The gear case in a robot's wrist needs a cover that also holds the outer bearings of two pinion shafts. Heights count outward from the case's floor, positions run back from the tilt axis. The case's joint face lies at 45 mm; its outline is a belt round circles of 129 mm radius at 0 and 68 mm at 350, with a 16 mm rim, ten M6 threads and two 6 mm dowel holes. The bearings, 52 x 15 mm at 134 and 40 x 12 mm at 235.25, start at 77 mm. They push sideways with up to 17 and 8 kN at peak torque. The tallest wheel ends at 75 mm. Oil must stay in, and be filled and drained here. The cover rides at the arm's end, where weight costs payload; 400 are needed yearly.

Weight at the arm's end decides for aluminium, and the deep shell with inner bosses decides for a casting. A356 is sand-cast with the joint face up and milled from both sides.

The shell is 54 mm deep with an 8 mm roof and no ribs. Two bosses reach in from the roof to 77 mm, 2 mm clear of the tallest wheel, and hold the bearings. At peak the larger seat bears 17,000 / (52 x 15) = 22 MPa, which the alloy takes. Each seat is 0.3 mm deeper than its ring, so the cover closes on its joint face and doesn't squeeze the bearings. But the shafts can slide that far, and on flat floors their turning inner rings and ends would rub. So the floors are relieved 1 mm deep under them, 46 mm across in the larger seat and 34 mm in the smaller, and a shaft that has slid 0.3 mm still runs 1 mm clear. A ledge 3 mm wide is left round each relief to stop the outer ring, and behind the larger one the roof keeps 99 - 77 - 15.3 - 1 = 5.7 mm.

The seats must line up with those in the case, so two dowels place the cover and the screws only clamp it. Screws and dowels sit in 11 mm ways sunk down to a 14 mm flange, which keeps the M6 screws short.

Two M16x1.5 ports in bosses of their own serve for oil. The joint's rim is broken 0.4 mm.

CAD program (FreeCAD, mm):

```python
"""Wrist gear cover.

The origin is on the tilt axis. The case's floor lies at y = -115; heights run from there to -y, and positions to -x.
"""

import math

import FreeCAD as App
import Part
from FreeCAD import Vector


def polar(radius, angle, centre=(0, 0)):
    return centre[0] + radius * math.cos(math.radians(angle)), centre[1] + radius * math.sin(math.radians(angle))


STOCK = 3  # left on cast faces that are machined
LEAD_IN = 0.6
EDGE_BREAK = 0.4  # on the cut edges that a hand meets
SNUG = 0.02  # a light press for the bearings' outer rings
CLEAR = {3: 3.4, 4: 4.5, 5: 5.5, 6: 6.6, 8: 9, 10: 11, 12: 13.5, 16: 17.5, 24: 28}
OIL_PORT, OIL_SPOT = 16, 24  # DIN 908 M16x1.5
COVER_DOWEL = (6, 16)
OUTPUT_STAGE, SECOND_STAGE, FIRST_STAGE = (4, 14, 53), (2.5, 14, 67), (1.5, 14, 85)  # module, pinion, wheel
STAGES = (OUTPUT_STAGE, SECOND_STAGE, FIRST_STAGE)
GEAR_SPLIT = 45
GEAR_ROOF = 77
GEAR_COVER = 99
GEAR_RIM = 16
COVER_GRIP = 14
OUTPUT_SHAFT_BEARING, SECOND_SHAFT_BEARING = (25, 52, 15), (17, 40, 12)


def train(angles):
    """Centres of the output pinion, the second pinion and the motor."""
    centres = [(0, 0)]
    for (module, pinion, wheel), angle in zip(STAGES, angles):
        centres.append(polar(module * (pinion + wheel) / 2, angle, centres[-1]))
    return centres[1:]


TRAIN_5_ANGLES, FLOOR_5 = (180, 180, 180), -115
TRAIN_5 = train(TRAIN_5_ANGLES)
CASE_5 = [(0, 0, 129), (-350, 0, 68)]
CASE_5_SCREWS = [polar(120, a) for a in (-90, -30, 30, 90)] + [(x, s * z) for x, z in ((-135, 98), (-265, 75), (-388, 45)) for s in (1, -1)]
CASE_5_DOWELS, OIL_5 = [(120, 0), (-409, 0)], [(-330, 22), (-75, -68)]

INWARD, OUTWARD = Vector(0, 1, 0), Vector(0, -1, 0)


def at(height):
    return FLOOR_5 - height


def grown(outline, by):
    return [(u, v, r + by) for u, v, r in outline]


def belt(outline, y):
    """A wire around two circles on the x axis, the first one at the +x end."""
    (x0, _, r0), (x1, _, r1) = outline
    lean = (r0 - r1) / (x0 - x1)
    rise = math.sqrt(1 - lean ** 2)
    a, b = Vector(x0 - r0 * lean, y, r0 * rise), Vector(x1 - r1 * lean, y, r1 * rise)
    c, d = Vector(b.x, y, -b.z), Vector(a.x, y, -a.z)
    return Part.Wire([
        Part.LineSegment(a, b).toShape(),
        Part.Arc(b, Vector(x1 - r1, y, 0), c).toShape(),
        Part.LineSegment(c, d).toShape(),
        Part.Arc(d, Vector(x0 + r0, y, 0), a).toShape(),
    ])


def slab(outline, start, end, draft, edge):
    """An outline drawn from start to end with draft, its far edge rounded."""
    far = grown(outline, -abs(end - start) * math.tan(math.radians(draft)))
    solid = Part.makeLoft([belt(outline, start), belt(far, end)], True, True)
    return solid.makeFillet(edge, [e for e in solid.Edges if abs(e.CenterOfMass.y - end) < 1e-3])


def rod(d, start, end, centre, draft):
    length = abs(end - start)
    return Part.makeCone(d / 2, d / 2 - length * math.tan(math.radians(draft)), length,
                         Vector(centre[0], start, centre[1]), INWARD if end > start else OUTWARD)


def drilled(d, level, depth, centre, direction):
    return Part.makeCylinder(d / 2, depth, Vector(centre[0], level, centre[1]), direction)


SPLIT_5 = at(GEAR_SPLIT)
ROOF_5 = at(GEAR_ROOF)
BEARINGS = list(zip(TRAIN_5, (OUTPUT_SHAFT_BEARING, SECOND_SHAFT_BEARING)))

# A ribless lid with a boss for each outer bearing
cover = slab(CASE_5, at(GEAR_SPLIT - STOCK), at(GEAR_COVER), 1.1, 20)
cover = cover.cut(slab(grown(CASE_5, -GEAR_RIM), at(GEAR_SPLIT - 10), at(GEAR_COVER - 8), 2, 8))
bosses = [rod(size[1] + 20, at(GEAR_COVER - 4), at(GEAR_ROOF - STOCK), centre, 5) for centre, size in BEARINGS]
bosses.append(rod(132, at(GEAR_COVER - 4), at(GEAR_COVER + 3), (0, 0), 8))
bosses += [rod(34, at(GEAR_COVER - 4), at(GEAR_COVER - 16), centre, 8) for centre in OIL_5]
cover = cover.fuse(bosses).removeSplitter()

# Joint face
cover = cover.cut(Part.makeBox(600, STOCK + 1, 300, Vector(-450, SPLIT_5, -150)))

# Bearing bosses
cover = cover.cut([drilled(size[1] + 20, ROOF_5, STOCK + 1, centre, INWARD) for centre, size in BEARINGS])

# Seats of the two pinion shafts, with floors relieved under the inner rings
play = 0.3  # how much deeper the seats are than the rings
for centre, (_, d, width) in BEARINGS:
    seat = d - SNUG
    depth = width + play
    lead = Part.makeCone(seat / 2, seat / 2 + LEAD_IN, LEAD_IN, Vector(centre[0], ROOF_5 - LEAD_IN, centre[1]), INWARD)
    cover = cover.cut(drilled(seat, ROOF_5, depth, centre, OUTWARD))
    cover = cover.cut(lead)
    cover = cover.cut(drilled(d - 6, ROOF_5, depth + 1, centre, OUTWARD))

# Dowels and screws, with their ways from outside
grip_level = at(GEAR_SPLIT + COVER_GRIP)
way_depth = GEAR_COVER - GEAR_SPLIT - COVER_GRIP + 3
holes = []
for points, d in ((CASE_5_DOWELS, COVER_DOWEL[0]), (CASE_5_SCREWS, CLEAR[6])):
    for point in points:
        holes.append(drilled(d, grip_level, COVER_GRIP + 1, point, INWARD))
        holes.append(drilled(11, grip_level, way_depth, point, OUTWARD))

# Oil ports
for point in OIL_5:
    holes.append(drilled(OIL_PORT, at(GEAR_COVER - 3), 13 + 3, point, INWARD))
    holes.append(drilled(OIL_SPOT, at(GEAR_COVER - 3), STOCK + 2, point, OUTWARD))

for hole in holes:
    cover = cover.cut(hole)
cover = cover.removeSplitter().Solids[0]

# The outer edges of the joint face
rim = [e for f in cover.Faces if abs(f.CenterOfMass.y - SPLIT_5) < 1e-3 for e in f.OuterWire.Edges]
result = cover.makeChamfer(EDGE_BREAK, rim)
Part.show(result)
```
